Houses the two bearings on which an aircraft's camera and legs turn. z = 0 is the top of the 3 mm deck that carries it.
- The deck has a 36.1 mm hole and six M2.5 screws from below on a 42 mm circle, at 30°, 90° to 330°.
- Bearings 20 x 32 x 7 mm, 18 mm apart, the lower one's underside at z = −10. Outer rings are pressed in.
- A 28 mm spacer turns between them.
- Below, turning screw heads reach z = −11.3. Above, the shaft's end reaches z = 18.3.
- A lid with M2.5 screws on three of the same six positions closes the top.
- The hub leaves a 53 mm opening round it, and the deck moves on rubber.
- A hard landing puts 2.1 kN across each bearing.
- 30 a year.

Two aligned bearing seats on a round body make this a turned piece, in 6061.

The bearings are far apart for the tilt load but little height is free, so a 36 mm spigot goes 10 mm down through the deck and holds the lower bearing just under it. Its wall is 2 mm. With 2.1 kN acting 6.5 mm below the flange, it bends at only about 8 MPa.

Both seats are 31.98 mm, a light press on the 32 mm rings. The bore between them is 29 mm: it leaves a 1.5 mm shoulder for each ring and clears the spacer by 0.5 mm all round.

Above the deck the body is 47 mm across, 3 mm clear of the hub's opening, and 19 mm high, just over the shaft's end. Six M2.5 holes run right through this part, so the same holes serve the deck from below and the lid from above.

The part in CadQuery (millimetres):

```python
"""Pan housing. z = 0 on the deck; its spigot goes through the deck and holds the lower bearing."""

import cadquery as cq

BOOM_ANGLES = [30 + 60 * k for k in range(6)]
PAN_BEARING = (20, 32, 7)
PAN_SEAT = 31.98
BEARING_SPAN = 18
HOUSING_D, HOUSING_H, HOUSING_BORE, HOUSING_PCD, SPIGOT_D, SPIGOT_L = 47, 19, 29, 42, 36, 10

r, spigot, seat, bore = HOUSING_D / 2, SPIGOT_D / 2, PAN_SEAT / 2, HOUSING_BORE / 2
foot, low, high = -SPIGOT_L, PAN_BEARING[2] - SPIGOT_L, BEARING_SPAN - SPIGOT_L

housing = (
    cq.Workplane("XZ")
    .polyline([(seat + 0.3, foot), (spigot - 0.3, foot), (spigot, foot + 0.3), (spigot, 0), (r, 0), (r, HOUSING_H - 0.3), (r - 0.3, HOUSING_H),
               (seat + 0.3, HOUSING_H), (seat, HOUSING_H - 0.3), (seat, high), (bore, high), (bore, low), (seat, low), (seat, foot + 0.3)])
    .close()
    .revolve(360, (0, 0), (0, 1))
)

holes = (
    cq.Workplane("XY")
    .polarArray(HOUSING_PCD / 2, BOOM_ANGLES[0], 360, len(BOOM_ANGLES))
    .circle(2.5 / 2)  # M2.5 from each end
    .extrude(HOUSING_H)
)

result = housing.cut(holes)
```
